The cables of a robot's swing axis twist between a clamp in the base and two clips on the turret. Your bracket holds these clips. Coordinates are x forward from the swing axis and z up from the floor, in mm.

It mounts on an upright, unmachined wall of the turret, 30 to the left of the axis, facing right. The wall has M8 threads at (100, 420) and (100, 470), and two 6 mm pins at (95, 400) and (95, 490) that stand out by 6. Two parts of the turret stand out further and must be cleared: a round rim of radius 225 about (285, 650), and a stop lug whose near side runs from (58, 631) to (9, 673).

The cable bundle is 40 across and rises at x -12, 1 left of the axis. Each clip holds it 23 above the surface it's screwed to, by one M6 screw 29 to the side. Clips are 17 wide, the lower one centred at z 638.5.

Expect about 30 N of cable weight and 2 N m of twist, reversing. The clips must sit within 1 mm. 400 a year.

From the wall to the bundle's centre it is 29 mm, and the clips take 23, so a flat plate of 6 mm puts them right without a bend. It is laser cut from S235, and the two M6 threads are tapped afterwards.

But the wall is raw, and on a sand casting of this size it can lie 1 to 2 mm off. On such a wall the clips could miss their 1 mm toward or away from it. So the turret's designer is asked for 3 mm of stock under the plate and 4 mm round it, milled flat at 30 ± 0.2 from the axis. Until the turret has that face, the 1 mm isn't assured in this direction. The rim is 9 mm from the plate, which leaves the cutter room. The plate is drawn for that face: 0.2 there and about 0.3 in the plate's thickness make 0.5 mm, and the other 0.5 is left for the plate's flatness.

The plate leans back from the screws to the clips as a strip about 70 mm wide. 2 N m twist and bend it with under 5 MPa.

Screws alone would not place the clips: 1 mm of play in holes 50 mm apart grows to about 4 mm up there. So the pins locate the plate, one in a 6.4 mm hole and the other in a slot of that width. Over 90 mm their play leaves about 0.9 mm sideways at the clips. The pins end flush with the plate.

The clips stand 19 mm apart, and their screws lie on opposite sides of the bundle, so the twist doesn't bend their tabs.

CAD program (build123d, mm):

```python
"""Harness bracket, drawn flat: x points forward from the swing axis, y is the height above the floor, and z points right, from the wall's milled face at 0 to the clips' face at 6."""

import math
from collections import namedtuple
from types import SimpleNamespace as Sizes
from build123d import *

STOCK = 3  # machining stock on castings
LEAD = 0.5  # lead-in chamfer
PITCH = {3: 0.5, 4: 0.7, 5: 0.8, 6: 1, 8: 1.25, 10: 1.5, 12: 1.75, 16: 2, 20: 2.5}
CLEAR = {3: 3.4, 4: 4.5, 5: 5.5, 6: 6.6, 8: 9, 10: 11, 12: 13.5, 16: 17.5, 20: 22}
RV1 = Sizes(length=140, stack=122, body=350, flange=400, flange_z=(85, 110), screw=12, pcd=376, screws=[45, 60, 75, 165, *range(195, 360, 15)], out=296, race=14,
            pilot=130, hole=100, crank=40, gears=(1.5, 78, 65), planets=(124, 140), pins=60, bolt=16, bolt_r=112, bolts=(-21, -7, 7, 21), through=True)
RV2 = Sizes(length=130, stack=114, body=360, flange=420, flange_z=(80, 104), screw=12, pcd=392, screws=range(9, 360, 18), out=304, race=14,
            pilot=90, hole=60, crank=48, gears=(2, 18, 60), planets=(6, 22), pins=60, bolt=16, bolt_r=118, bolts=(-22.5, -7.5, 7.5, 22.5), through=False)
RV3 = Sizes(length=120, stack=104, body=292, flange=356, flange_z=(51, 80), screw=12, pcd=330, screws=[11.25 + 22.5 * k for k in range(16)], out=246, race=12,
            pilot=90, hole=50, crank=40, gears=(1.5, 18, 60), planets=(6, 22), pins=60, bolt=12, bolt_r=95, bolts=(-27, -13.5, 0, 13.5, 27), through=False)
RV4 = Sizes(length=76, stack=64, body=160, flange=192, flange_z=(30, 50), screw=8, pcd=176, screws=range(15, 360, 30), out=132, race=7,
            pilot=78, hole=42, crank=22, gears=(1, 36, 48), planets=(66, 76), pins=60, bolt=10, bolt_r=51, bolts=(-20, 0, 20), through=True)  # roll and bend
RV6 = Sizes(length=60, stack=50, body=136, flange=162, flange_z=(14, 42), screw=6, pcd=149, screws=range(15, 360, 30), out=116, race=5,
            pilot=60, hole=32, crank=18, gears=(1, 23, 46), planets=(52, 60), pins=40, bolt=8, bolt_r=49, bolts=(-18, 0, 18), through=False)
for unit in (RV1, RV2, RV3, RV4, RV6):
    unit.sun, unit.planet = (unit.gears[0] * teeth for teeth in unit.gears[1:])
    unit.crank_r, unit.ratio = (unit.sun + unit.planet) / 2, round(1 + unit.pins * unit.planet / unit.sun)
    unit.sweep = unit.sun + 2 * unit.planet + 2 * unit.gears[0]  # the circle that the planets' tips sweep
M40 = Sizes(d=40, pitch=1.5, flange=(40, 60, 4), fixing=(30, 50), screw=(4, 10), rise=36, bore=32, hole=12, lead=3.8, cable=12)
M23 = Sizes(d=23, pitch=1, flange=(26, 40, 3), fixing=(18, 32), screw=(3, 8), rise=26, bore=17, hole=8, lead=2.4, cable=9)
LARGE = Sizes(name="Large", square=180, pilot=114.3, pcd=200, screw=12, screw_l=40, flange=22, frame=148, shield=164, brake=200, flats=174, stator=155, rotor=104,
              core=45, front=6207, rear=6205, seal=52, tie=8, tie_r=86, tie_l=160, brake_d=128, brake_screw=6, hub=20, hub_key=6, can=157, cap=84,
              shaft=28, shoulder=12, seat=40, key=(8, 32), end_screw=8, shrink=0.18, power=M40, wave=(43.5, 51.6, 0.6, 2.4), preload=100,
              retainer=(64, 86, 98), retainer_screw=(5, 16), circlip=(1.5, 33, 1.6, 5.6, 3.9, 5))  # 3.7 kW, 23.6 N m: 15.4 kPa in an air gap 90 long
SMALL = Sizes(name="Small", square=130, pilot=110, pcd=145, screw=8, screw_l=35, flange=20, frame=142, shield=154, brake=185, flats=126, stator=108, rotor=66,
              core=32, front=6205, rear=6003, seal=40, tie=6, tie_r=61.5, tie_l=150, brake_d=87, brake_screw=5, hub=15, hub_key=5, can=110, cap=70,
              shaft=20, shoulder=28, seat=55, key=(6, 45), end_screw=6, shrink=0.13, power=M23, wave=(29, 34.6, 0.4, 1.7), preload=60,
              retainer=(46, 60, 70), retainer_screw=(3, 10), circlip=(1.2, 23.9, 1.3, 4.4, 3, 4))  # 1.3 kW, 8.3 N m
RETAINER_T = 3
END_WASHER = {5: (20, 3), 6: (26, 3), 8: (36, 5)}  # by screw: outside, thickness
BOX_BACK = -500
PLATE_T, PLUG_Z, BATTERY_Z = 6, (72, 132, 192), 268
PLUG_SPANS = {"Base": 130, "Base wrist": 103, "Base signal": 83}
GASKET_T = 2
LID_GASKET_T = 1
BATTERY_HOLES = (88, 48)
SHELF_L = 250
BASE_CLAMP_X = -274
DOG_T = 25
DOG_TILT = 45
DOG_PIN_D = 25
DOG_FLANK = 27
DOG_NOSE = 78
DOG_NECK = 32
DOG_HUB = 32
DOG_KEEL = (82, 39)
HUB_FACE = -78
CHEEK_IN = HUB_FACE + RV2.flange_z[1]
NECK_IN = CHEEK_IN + 4
HARNESS_D = 40
HARNESS_Z = (100, 630)
HARNESS_X = -12
HARNESS_CLIP_PITCH = 19
CLAMP_X = -15
CLAMP_Z = (315, 760)
PAD_Y = -328
BRACKET_T = 6
CLIP_W = 17
CLIP_REACH = {18: 18, 25: 21, 40: 29}
TOOL_PCD = 125
ADAPTER = (220, 160)
ADAPTER_T = 15
DECK_D = 500
DECK_T = 3
RIM_D = 25
MAT_T = 6
BOARD_PLY = 18
WAY = {"+X": (1, 0, 0), "-X": (-1, 0, 0), "+Y": (0, 1, 0), "-Y": (0, -1, 0), "+Z": (0, 0, 1), "-Z": (0, 0, -1)}
CUT = Mode.SUBTRACT


def facing(up, at=(0, 0, 0)):
    """A plane through a point, with its z along one of the six ways."""
    return Plane(tuple(at), (0, 1, 0) if "X" in up else (1, 0, 0), WAY[up])


def polar(r, angle):
    return r * math.cos(math.radians(angle)), r * math.sin(math.radians(angle))


def circle_of(place, pcd, angles, z=0):
    """The points of a bolt circle."""
    return [(place * Pos(*polar(pcd / 2, a), z)).position for a in angles]


def oblong(x0, x1, y0, y1, r=0):
    return [(x0, y0, r), (x1, y0, r), (x1, y1, r), (x0, y1, r)]


def outline(points):
    """A sketch through corners (x, y) or (x, y, radius)."""
    if sum(a[0] * b[1] - a[1] * b[0] for a, b in zip(points, [*points[1:], points[0]])) < 0:
        points = points[::-1]
    corners = []
    for k, p in enumerate(points):
        here, r = Vector(*p[:2]), p[2] if len(p) > 2 else 0
        if not r:
            corners.append([here])
            continue
        u, v = ((Vector(*points[j % len(points)][:2]) - here).normalized() for j in (k - 1, k + 1))
        half = math.acos(u.dot(v)) / 2
        corners.append([here + u * (r / math.tan(half)), here + (u + v).normalized() * (r / math.sin(half) - r), here + v * (r / math.tan(half))])
    edges = []
    for a, b in zip(corners, corners[1:] + corners[:1]):
        edges += [Edge.make_three_point_arc(*a)] if len(a) == 3 else []
        edges += [Edge.make_line(a[-1], b[0])] if (a[-1] - b[0]).length > 1e-6 else []
    return Face(Wire(edges))


Flat = namedtuple("Flat", "name up at size stock", defaults=[STOCK])  # a face, size about at
Seat = namedtuple("Seat", "name up at d height rough fit boss", defaults=[0, False, 0])  # at: its floor; rough: the hole before; boss: a spigot that stays
Holes = namedtuple("Holes", "name up at d depth kind above", defaults=["drill", 0])  # kind: drill, tap, ream, spot or sink; above: metal over the mouth
Slot = namedtuple("Slot", "name up at to width depth")  # a keyway with round ends


def thread(size):
    """Diameter and pitch of a thread that is given by its diameter, or by both."""
    return size if isinstance(size, tuple) else (size, PITCH[size])


def drilled(holes):
    """Diameter and full depth of the drill that comes first."""
    if holes.kind == "tap":
        d, pitch = thread(holes.d)
        return round(d - pitch + 0.01, 1), holes.depth + 2.5 * pitch
    return (holes.d - (0.2 if holes.d <= 13 else 0.5), holes.depth + 2) if holes.kind == "ream" else (holes.d, holes.depth)


def cutters(f):
    """What a feature takes away."""
    def round_(points, at):
        return facing(f.up, at) * Solid.revolve(Plane.XZ * outline(points), 360, Axis.Z)

    if isinstance(f, Flat):
        return [facing(f.up, f.at) * Solid.make_box(*f.size, f.stock + 1, Plane((-f.size[0] / 2, -f.size[1] / 2, 0)))]
    if isinstance(f, Seat):
        r, h, b = f.d / 2, f.height, f.boss / 2
        wall = [(r, h - LEAD), (r + LEAD, h), (r + LEAD, h + 0.2)] if f.fit and not b else [(r, h + 0.2)]
        middle = [(b - LEAD - 0.2, h + 0.2), (b, h - LEAD)] if b else [(0, h + 0.2)]
        return [round_([(b, 0), (r, 0), *wall, *middle], f.at)]
    if isinstance(f, Slot):
        a, b = Vector(f.at), Vector(f.to)
        half = ((b - a).length + f.width) / 2
        face = Plane((a + b) / 2, b - a, WAY[f.up]) * outline(oblong(-half, half, -f.width / 2, f.width / 2, f.width / 2))
        return [Solid.extrude(face.moved(Pos(Vector(WAY[f.up]))), Vector(WAY[f.up]) * -(f.depth + 1))]
    d, depth = drilled(f)
    r, top = (thread(f.d)[0] if f.kind == "tap" else f.d) / 2, f.above + 0.2
    neck = [(r, -f.depth), (d / 2, -f.depth)] if depth > f.depth else []
    tip = 0 if f.kind == "spot" else d / 2 * math.tan(math.radians(31 if f.kind == "sink" else 20))
    return [round_([(0, top), (r, top), *neck, (d / 2, -depth), (0, -depth - tip)], at) for at in f.at]


def machine(features):
    for feature in features:
        add(cutters(feature), mode=CUT, clean=False)


PLATE_SCREWS = [(BOX_BACK, y, z) for y in (-80, 80) for z in (36, 128, 220, 312)]
CLAMP_SCREWS = (-42, 42)
HARNESS_BRACKET_SCREWS = [(100, NECK_IN, z) for z in (420, 470)]
BRACKET_PIN_D = 6
BRACKET_PIN_PLAY = 0.4
BRACKET_PINS = [(95, NECK_IN, z) for z in (400, 490)]
BRACKET_SCREWS = [[(x, PAD_Y, CLAMP_Z[0] + z) for x, z in ((55, -22), (55, 22))], [(30, PAD_Y, CLAMP_Z[1] + z) for z in (-115, 50)]]
TOOL_SCREWS = range(30, 360, 60)


def retainer_screws(m, z):
    return circle_of(Pos(), m.retainer[1], range(0, 360, 60), z)


Sheet = namedtuple("Sheet", "thickness corners holes windows cuts", defaults=[(), (), ()])  # holes: x, y, diameter; cuts are made after the laser
SOCKET_SCREWS = {span: [(x, y) for x in (-span / 2, span / 2) for y in (-16, 16)] for span in PLUG_SPANS.values()}
SOCKETS = list(zip(PLUG_SPANS.values(), PLUG_Z))
LID_SCREWS = [(x, y) for x in (-59, 59) for y in (-39, 39)]
BATTERY_SCREWS = [(sx * BATTERY_HOLES[0] / 2, sy * BATTERY_HOLES[1] / 2) for sx in (-1, 1) for sy in (-1, 1)]


def arm_bracket(corners, k):
    return Sheet(BRACKET_T, corners, [(x, z - CLAMP_Z[k], CLEAR[8]) for x, _, z in BRACKET_SCREWS[k]],
                 cuts=[Holes("clamp screws", "+Z", [(CLAMP_X + x, 0, BRACKET_T) for x in CLAMP_SCREWS], 6, BRACKET_T + 2, "tap")])


HARNESS_CLIP_SCREWS = [(HARNESS_X + side * CLIP_REACH[HARNESS_D], HARNESS_Z[1] + CLIP_W / 2 + k * HARNESS_CLIP_PITCH, BRACKET_T) for k, side in enumerate((1, -1))]
HARNESS_BRACKET_EDGE = [(82, 388, 8), (118, 388, 8), (118, 472, 30), (29, 625, 30), (29, 648, 8), (0, 669, 8), (-53, 669, 8), (-53, 640, 30)]


def harness_bracket():
    r, ((x, _, low), (_, _, high)) = (BRACKET_PIN_D + BRACKET_PIN_PLAY) / 2, BRACKET_PINS
    return Sheet(BRACKET_T, HARNESS_BRACKET_EDGE, [(x, high, 2 * r), *[(at[0], at[2], CLEAR[8]) for at in HARNESS_BRACKET_SCREWS]],
                 [oblong(x - r, x + r, low - r - 1, low + r + 1, r)], [Holes("clip screws", "+Z", HARNESS_CLIP_SCREWS, 6, BRACKET_T + 2, "tap")])


def dog_outline():
    """The outline of another part, the swing's stop dog."""
    slope, (keel, spread) = math.radians(DOG_TILT), DOG_KEEL
    waist = (DOG_NECK / 2 + DOG_FLANK * math.cos(slope)) / math.sin(slope)
    neck, corner, top = (tuple(Vector(-y, z).rotate(Axis.Z, -DOG_TILT))[:2] for y, z in ((DOG_FLANK, waist), (DOG_FLANK, DOG_NOSE + 2), (DOG_FLANK + 5, DOG_NOSE + 2)))
    half = [(*polar(keel, spread - 90), 5), (DOG_HUB, -DOG_HUB / math.tan(math.radians(spread)), 20), (DOG_HUB, 16, 24), (DOG_NECK / 2, DOG_HUB, 12), (*neck, 8), (*corner, 2), (*top, 4)]
    return [(0, -keel / math.cos(math.radians(spread)), keel - 7), *half, *[(-y, z, r) for y, z, r in half[::-1]]]


def bearing_retainer(m):
    return Sheet(RETAINER_T, m.retainer[2], [(0, 0, m.retainer[0]), *[(at.X, at.Y, CLEAR[m.retainer_screw[0]]) for at in retainer_screws(m, 0)]])


def end_washer(d):
    outside, thickness = END_WASHER[d]
    return Sheet(thickness, outside, [(0, 0, CLEAR[d])])


PLATE_EDGE, LID_EDGE, LID_WINDOW = oblong(-93, 93, -324, -24, 10), oblong(-68, 68, -47, 47, 8), oblong(-54, 54, -34, 34, 8)
SHEETS = {
    "connector_plate": Sheet(PLATE_T, PLATE_EDGE, [(y, -z, CLEAR[6]) for _, y, z in PLATE_SCREWS],
                             [*[oblong(11 - span / 2, span / 2 - 11, -z - 17.5, -z + 17.5, 3) for span, z in SOCKETS], [(x, y - BATTERY_Z, r) for x, y, r in LID_WINDOW]],
                             [Holes("socket screws", "+Z", [(x, y - z, PLATE_T) for span, z in SOCKETS for x, y in SOCKET_SCREWS[span]], 4, PLATE_T + 1.5, "tap"),
                              Holes("lid screws", "+Z", [(x, y - BATTERY_Z, PLATE_T) for x, y in LID_SCREWS], 4, PLATE_T + 1.5, "tap")]),
    "connector_gasket": Sheet(GASKET_T, PLATE_EDGE, [(y, -z, 12.5) for _, y, z in PLATE_SCREWS], [oblong(-68, 68, -310, -40, 15)]),
    "battery_lid": Sheet(PLATE_T, LID_EDGE, cuts=[Holes("lid screws", "+Z", [(x, y, PLATE_T) for x, y in LID_SCREWS], CLEAR[4], PLATE_T + 1),
                                                  Holes("standoffs", "+Z", [(x, y, PLATE_T) for x, y in BATTERY_SCREWS], 3, PLATE_T + 1, "tap")]),
    "lid_gasket": Sheet(LID_GASKET_T, LID_EDGE, [(x, y, 9.5) for x, y in LID_SCREWS], [LID_WINDOW]),
    "cable_shelf": Sheet(PLATE_T, oblong(BOX_BACK, BOX_BACK + SHELF_L, -53, 53),
                         cuts=[Holes("clamp screws", "+Z", [(BASE_CLAMP_X, y, PLATE_T) for y in CLAMP_SCREWS], 6, PLATE_T + 2, "tap")]),
    "end_washer_m5": end_washer(5),
    "end_washer_m6": end_washer(6),
    "end_washer_m8": end_washer(8),
    "large_bearing_retainer": bearing_retainer(LARGE),
    "small_bearing_retainer": bearing_retainer(SMALL),
    "stop_dog": Sheet(DOG_T, dog_outline(), cuts=[Holes("pin", "+Z", [(0, 0, DOG_T)], DOG_PIN_D, DOG_T + 1, "ream")]),
    "lower_bracket": arm_bracket(oblong(-72, 74, -38, 38, 8), 0),
    "upper_bracket": arm_bracket(oblong(-72, 62, -135, 70, 8), 1),
    "harness_bracket": harness_bracket(),
    "adapter_plate": Sheet(ADAPTER_T, oblong(-ADAPTER[0] / 2, ADAPTER[0] / 2, -ADAPTER[1] / 2, ADAPTER[1] / 2, ADAPTER[1] / 2), cuts=[
        Holes("flange screws", "+Z", circle_of(Pos(), TOOL_PCD, TOOL_SCREWS, ADAPTER_T), CLEAR[10], ADAPTER_T + 1),
        Holes("dowel", "+Z", circle_of(Pos(), TOOL_PCD, [0], ADAPTER_T), 10, ADAPTER_T + 1, "ream")]),
    "platform_deck": Sheet(DECK_T, DECK_D),
    "platform_board": Sheet(BOARD_PLY, DECK_D - RIM_D - 3),
    "platform_mat": Sheet(MAT_T, DECK_D - RIM_D - 3),
}


def blank(sheet):
    """What the laser cuts."""
    edge = outline(sheet.corners).outer_wire() if isinstance(sheet.corners, list) else Wire.make_circle(sheet.corners / 2)
    return Face(edge, [Wire.make_circle(d / 2, Plane((x, y, 0))) for x, y, d in sheet.holes] + [outline(w).outer_wire() for w in sheet.windows])


sheet = SHEETS["harness_bracket"]

with BuildPart() as p:
    extrude(blank(sheet), sheet.thickness)
    machine(sheet.cuts)

result = p.part
```
